A sprue picker's column turns on its pedestal, and an upright M16 × 2 bolt draws it down. Design the piece that runs on the bolt's lower end and is turned by a flat lever.

- Datum: the underside of the 30 mm washer above the piece, on the bolt's axis. The bolt ends 15.5 mm below it.
- The lever lies under the piece. Its round end is 44 mm across and 8 mm thick, closed in the middle, with four 6.6 mm holes at 90 degrees on a 15 mm radius.
- Walls stop the lever 26 degrees to either side of straight back. Wherever the thread starts, the clamp must come tight between them.
- Load: 250 N on the lever at 150 mm, about 12 kN in the bolt.
- Workshop air with oil mist; 300 a year.

The lever has 52 degrees between its walls, so its position on the nut must be adjustable in steps smaller than that. Six M6 holes at 60 degrees against the lever's four at 90 give steps of 30 degrees, and two opposite holes always line up.

The torque is 250 × 0.15 = 37.5 N m. Two screws 30 mm apart share it at 1.25 kN each. On their 15 mm radius, the holes keep 4 mm of metal both to the M16 thread and to the 44 mm rim.

The nut is 18 mm thick. The bolt therefore ends 2.5 mm inside it, and the closed lever can lie flat. The M6 holes are blind, drilled 13 mm deep, so the face under the washer stays whole.

It is a round part with one central thread, so it is turned from C45 bar, then drilled and tapped. Blackening is enough in oily air.

CAD program (build123d, mm):

```python
"""Clamp nut. Its origin is on the bolt's axis, in the lower face, where the lever lies; the washer's underside is at z = 18."""

import math
from typing import NamedTuple
from build123d import *

UP = (0, 0, 1)
DOWN = (0, 0, -1)
COARSE = {3: 0.5, 4: 0.7, 5: 0.8, 6: 1, 8: 1.25, 10: 1.5, 12: 1.75, 16: 2}
LEAD_IN = 0.5


class Bore(NamedTuple):
    """A hole from its mouth along way. kind: drill, flat (flat floor), tap, ream or bore. sink: a counterbore's diameter and depth."""

    at: tuple
    way: tuple
    d: float
    depth: float
    kind: str = "drill"
    blind: bool = False
    fine: float = 0
    sink: tuple = (0, 0)

    @property
    def pitch(self):
        return self.fine or COARSE[self.d]

    @property
    def core(self):
        return round(round((self.d - self.pitch) / 0.1 + 0.01) * 0.1, 1)

    @property
    def drilled(self):
        return self.depth + (3 * self.pitch if self.kind == "tap" else 1 if self.kind == "ream" else 0) * self.blind

    def point(self, depth):
        return tuple(a + w * depth for a, w in zip(self.at, self.way))

    def reversed(self):
        """The same through hole, from its other mouth."""
        return self._replace(at=self.point(self.depth), way=tuple(-w for w in self.way))


def polar(radius, angle):
    return radius * math.cos(math.radians(angle)), radius * math.sin(math.radians(angle))


CLAMP_D = 16
CLAMP_NUT = (44, 18)
HANDLE_SCREW_R = 15
NUT_HOLES = [Bore((*polar(HANDLE_SCREW_R, angle), 0), UP, 6, 10, "tap", True) for angle in range(30, 360, 60)]


def outline(*corners):
    """A polygon; a third number rounds that corner."""
    with BuildSketch() as shape:
        Polygon(*[corner[:2] for corner in corners], align=None)
        for u, v, *radius in corners:
            if radius:
                fillet(shape.vertices().sort_by_distance((u, v, 0))[0], radius[0])
    return shape.sketch


def turned(*corners, place=Location(), mode=Mode.ADD):
    """Revolves a profile of (diameter, z) corners about z; a third number rounds that corner."""
    profile = Plane.XZ * outline(*[(d / 2, *rest) for d, *rest in corners])
    return add(Solid.revolve(profile.face(), 360, Axis.Z).moved(place), mode=mode)


def drill(*bores):
    tools = []
    for b in bores:
        mouth = Plane(b.at, z_dir=b.way)
        tools.append(Solid.make_cylinder(b.d / 2, b.depth, mouth))
        if b.drilled > b.depth:
            tools.append(Solid.make_cylinder((b.core if b.kind == "tap" else b.d - 0.2) / 2, b.drilled, mouth))
        if b.sink[0]:
            tools.append(Solid.make_cylinder(b.sink[0] / 2, b.sink[1], mouth))
        if b.kind in ("ream", "bore") and b.d > 6:
            tools.append(Solid.make_cone(b.d / 2 + LEAD_IN, b.d / 2, LEAD_IN, mouth))
    add(tools, mode=Mode.SUBTRACT)


def stepped(start, *steps):
    """The profile of a shaft from start along z, for steps of (diameter, end), with a lead-in at both ends."""
    corners, z = [], start
    for d, end in steps:
        corners += [(d, z), (d, end)]
        z = end
    (d0, _), (d1, _) = corners[0], corners[-1]
    first, last = (1 if d >= 10 else LEAD_IN for d in (d0, d1))
    return [(d0 - 2 * first, start), (d0, start + first), *corners[1:-1], (d1, z - last), (d1 - 2 * last, z)]


def solid(profile):
    return (0, profile[0][1]), *profile, (0, profile[-1][1])


CLAMP_NUT_PROFILE = stepped(0, CLAMP_NUT)
CLAMP_NUT_THREAD = Bore((0, 0, CLAMP_NUT[1]), DOWN, CLAMP_D, CLAMP_NUT[1], "tap")

with BuildPart() as part:
    turned(*solid(CLAMP_NUT_PROFILE))
    drill(CLAMP_NUT_THREAD, *NUT_HOLES)

result = part.part
```
